Carried on the hub of a sliding cluster in an oil-sprayed gearbox, this spur gear drives a mate of 31 teeth, module 3, 20° pressure angle and 20 mm face at 93 mm centres, and slides into it from either end at standstill. The hub's seat is 50.02 mm across and gives the gear 22 mm of length between a shoulder and the next gear; two opposite keys, 6 mm wide with 0.4 mm chamfers, stand 2.5 mm out of the seat and reach 18 mm into the gear, 15 mm of that straight. It carries 68 N m at 1,047 rpm in both directions, and 60 are made a year.

Centres of 93 mm and a 31-tooth mate in module 3 leave 31 teeth for this gear. The teeth carry 68 N m / 46.5 mm = 1.5 kN and are knocked at their ends when shifted, so the gear is 20MnCr5: turned, broached, hobbed, case-hardened, then ground in bore and flanks.

Both ends of every tooth are pointed to a 120° roof, because the mate may come from either side. The rim is 20 mm wide. A boss 64 mm across stands 1 mm out on each face and takes the contact with the neighbours, away from the teeth.

The 50 mm bore is 0.02 mm smaller than its seat. Should the shrink fit slip, two keyways share the torque: 2.7 kN / (2 x 2.1 x 15 mm) = 43 N/mm². About 15 mm of steel remains between keyway and tooth root. The keyways' corners have 0.6 mm radii.

The part in CadQuery (millimetres):

```python
"""Triple fast gear."""

from math import atan2, cos, degrees, hypot, pi, radians, sin, sqrt, tan
import cadquery as cq


def polar(radius, angle, centre=(0, 0)):
    return centre[0] + radius * cos(radians(angle)), centre[1] + radius * sin(radians(angle))


KEY_6 = (6, 6, 3.5, 2.8)
KEYWAY_ROOT = 0.6
PRESSURE_ANGLE, FLANK_PLAY = 20, 0.06
CHANGE_MODULE = 3
FAST_PAIR = (31, 31)
TOOTH_ROOF, ROOF_START = 120, 0.1  # the pointed ends of teeth that slide into mesh: included angle; where they run out, over the root
ROOF_SLOPE = 1 / tan(radians(TOOTH_ROOF / 2))
VALLEY_SLOPE = sqrt(1 - ROOF_SLOPE ** 2)  # outward, between two roofs, which thus lean 45 degrees to the gear's face
STEP_FACE = 20
TRIPLE_SEAT = 50
TRIPLE_BOSS = 64
STEP_PITCH = STEP_FACE + 2
RIM_Z = 1
SEAT_LEAD = 0.5


def tooth_flank(module, teeth):
    """Radius and angle from the tooth's middle, root to tip, as the hob's rounded corner and straight flank generate them."""
    radius, slope, corner = module * teeth / 2, radians(PRESSURE_ANGLE), 0.2 * module
    half, centre_depth = pi * module / 4 - FLANK_PLAY, 1.25 * module - corner
    centre = half + centre_depth * tan(slope) + corner / cos(slope)
    hob = [(centre - corner * cos(n), centre_depth + corner * sin(n), n) for n in map(radians, (90, 68, 50, 38, 29))]
    spread_squared = 1 + 1 / tan(slope) ** 2
    tip = (radius - sqrt(radius ** 2 + spread_squared * ((radius + module) ** 2 - radius ** 2))) / spread_squared
    hob += [(half + depth * tan(slope), depth, slope) for depth in (0.9 * module, 0.5 * module, 0, tip / 2, tip)]
    flank = []
    for along, depth, normal in hob:
        aside = -depth / tan(normal)
        flank.append((hypot(radius - depth, aside), degrees(atan2(aside, radius - depth) + (along - aside) / radius)))
    return flank


def gear_section(module, teeth, z):
    flank = tooth_flank(module, teeth)
    (root, root_angle), pitch = flank[0], 360 / teeth
    section = cq.Workplane("XY", origin=(0, 0, z)).moveTo(*polar(root, -root_angle))
    for k in range(teeth):
        middle = k * pitch
        rising = [polar(r, middle - a) for r, a in flank]
        falling = [polar(r, middle + a) for r, a in reversed(flank)]
        section = (
            section.spline(rising[1:], includeCurrent=True)
            .threePointArc(polar(flank[-1][0], middle), falling[0])
            .spline(falling[1:], includeCurrent=True)
            .threePointArc(polar(root, middle + pitch / 2), polar(root, middle + pitch - root_angle))
        )
    return section.close()


def tooth_valley(module, teeth):
    """A vee along x that deepens from the root outward, and so slopes the ends of the teeth on both its sides."""
    side, reach = 2 * module, 3 * module
    start = module * (teeth / 2 - 1.25) + ROOF_START
    vee = [(0, 0), (side, side * ROOF_SLOPE), (side, reach), (-side, reach), (-side, side * ROOF_SLOPE)]
    wire = cq.Wire.makePolygon([cq.Vector(start, y, z) for y, z in vee], close=True)
    return cq.Solid.extrudeLinear(cq.Face.makeFromWires(wire), cq.Vector(reach, 0, -VALLEY_SLOPE * reach))


def tooth_valleys(valley, teeth, z):
    """One in each gap."""
    return (
        cq.Workplane("XY", origin=(0, 0, z))
        .polarArray(0, 180 / teeth, 360, teeth)
        .eachpoint(lambda loc: valley.moved(loc), useLocalCoordinates=True)
    )


teeth = FAST_PAIR[0]
valley = tooth_valley(CHANGE_MODULE, teeth)

rim = (
    gear_section(CHANGE_MODULE, teeth, RIM_Z)
    .extrude(STEP_FACE)
    .cut(tooth_valleys(valley, teeth, RIM_Z + STEP_FACE))
    .cut(tooth_valleys(valley.mirror("XY"), teeth, RIM_Z))
)
hub = cq.Workplane("XY").circle(TRIPLE_BOSS / 2).extrude(STEP_PITCH)

# Through the hub, with a lead-in at each end.
gear = (
    hub.union(rim)
    .faces(">Z").workplane().hole(TRIPLE_SEAT)
    .faces("<Z or >Z").edges(cq.selectors.RadiusNthSelector(0)).chamfer(SEAT_LEAD)
)

keyways = (
    cq.Workplane("XY")
    .rect(TRIPLE_SEAT + 2 * KEY_6[3], KEY_6[0])
    .extrude(STEP_PITCH)
    .edges("|Z").fillet(KEYWAY_ROOT)
)

result = gear.cut(keyways)
```
